- Joins two AAA cells in series at one end of a toy's battery bay; up to 0.35 A.
- Datum: the bay's floor, midway between the cells. Their axes lie 5.4 mm to each side and 5.3 mm above the floor.
- One cell touches with its 3.7 mm nub. The other bears through a coil spring, 5.5 mm outside, which is soldered on.
- The floor is 1.6 mm thick, with a slot 3.6 x 0.6 mm at the datum, against the end wall.
- Above the nub a small ramp overhangs the end wall by up to 0.6 mm, its underside 8.45 mm from the floor. The piece has to get under it.
- It must stay put when cells are pushed in and prised out.
- 150,000 a year.

One plate has to reach both cells and pass under the ramp. Brass C260, 0.4 mm thick and nickel plated, conducts well, solders, and bends without cracking. At this volume it is stamped.

The plate is 17.8 x 8.3 mm. That covers the whole spring and the whole nub, and leaves 0.15 mm under the ramp.

A single tail, 3.4 mm wide, goes through the slot. The slot's 0.2 mm of play over 1.6 mm of depth lets the plate lean by 7°, enough to enter beside the ramp and be stood up beneath it. The tail is then bent over by 60° behind the floor, which keeps the plate from lifting out, without a screw. The bend alone would not keep the plate upright: with the slot's play left open, the plate could lean out by 7° again in an empty bay. Its top edge would then come 1.2 mm off the end wall, where the ramp's 0.6 mm no longer leads the nub past it, and a cell pushed in could land on it. So once the tail is bent, the 0.2 mm gap in front of it is filled with epoxy glue from the bay's side, and a jig holds the plate against the end wall until the glue has set. It is a paste, so that it doesn't run through the slot, and takes about 1 mm³. A pull on the plate's top squeezes the set glue against the slot's front edge, so the plate stays under the ramp even if the glue grips the nickel poorly. The tail also has a 1.1 mm eye.

The part in build123d (millimetres):

```python
"""Bridge contact."""

from math import radians
from build123d import *

CELL_Z = (12.6, 23.4)
CONTACT = (7, 8.3, 0.4)  # width for one cell (the bridge adds the cells' spacing), height, thickness
CONTACT_TAIL = (3.4, 5.3)  # width, length; once it is bent, epoxy fills the slot in front of it
CONTACT_EYE = (1.1, 3.7)  # diameter, place on the tail
CONTACT_BEND = (1.4, 0.4, 60)  # behind the bay's floor: place on the tail, radius, angle


def outline(points):
    """A face through points (u, v), or (u, v, corner radius)."""
    with BuildSketch() as face:
        Polygon(*[p[:2] for p in points], align=None)
        for u, v, *radius in points:
            if radius:
                fillet(face.vertices().sort_by_distance((u, v, 0))[0], radius[0])
    return face.sketch


def slab(x=(-99, 99), y=(-99, 99), z=(-99, 99)):
    return Solid.make_box(x[1] - x[0], y[1] - y[0], z[1] - z[0], Plane((x[0], y[0], z[0])))


def contact_outline(bridge):
    """A contact in the flat: it stands on v = 0, and its tail goes through the bay's floor."""
    w, h = CONTACT[0] / 2 + bridge * (CELL_Z[1] - CELL_Z[0]) / 2, CONTACT[1]
    t, tail = CONTACT_TAIL[0] / 2, CONTACT_TAIL[1]
    return [(w, 0, 0.3), (w, h, 2.5), (-w, h, 2.5), (-w, 0, 0.3), (-t, 0), (-t, -tail, 1), (t, -tail, 1), (t, 0)]


def contact_blank(bridge):
    with BuildPart() as plate:
        with BuildSketch():
            add(outline(contact_outline(bridge)))
            with Locations((0, -CONTACT_EYE[1])):
                Circle(CONTACT_EYE[0] / 2, mode=Mode.SUBTRACT)
        extrude(amount=CONTACT[2])
    return plate.part


def contact_fold():
    """The length of the tail's bend, and where the bend takes what lies beyond it."""
    start, radius, angle = CONTACT_BEND
    length, centre = radians(angle) * (radius + CONTACT[2] / 2), Vector(0, -start, CONTACT[2] + radius)
    return length, Pos(centre) * Rot(-angle, 0, 0) * Pos(-centre) * Pos(0, length, 0)


bridge = True

start, radius, angle = CONTACT_BEND
length, fold = contact_fold()
blank = contact_blank(bridge)
with BuildPart() as plate:
    add([blank & slab(y=(-start, 99)), (blank & slab(y=(-99, -start - length))).moved(fold)])
    with BuildSketch(Plane.XZ.offset(start)), Locations((0, CONTACT[2] / 2)):
        Rectangle(CONTACT_TAIL[0], CONTACT[2])
    revolve(axis=Axis((0, -start, CONTACT[2] + radius), (-1, 0, 0)), revolution_arc=angle)

result = plate.part
```
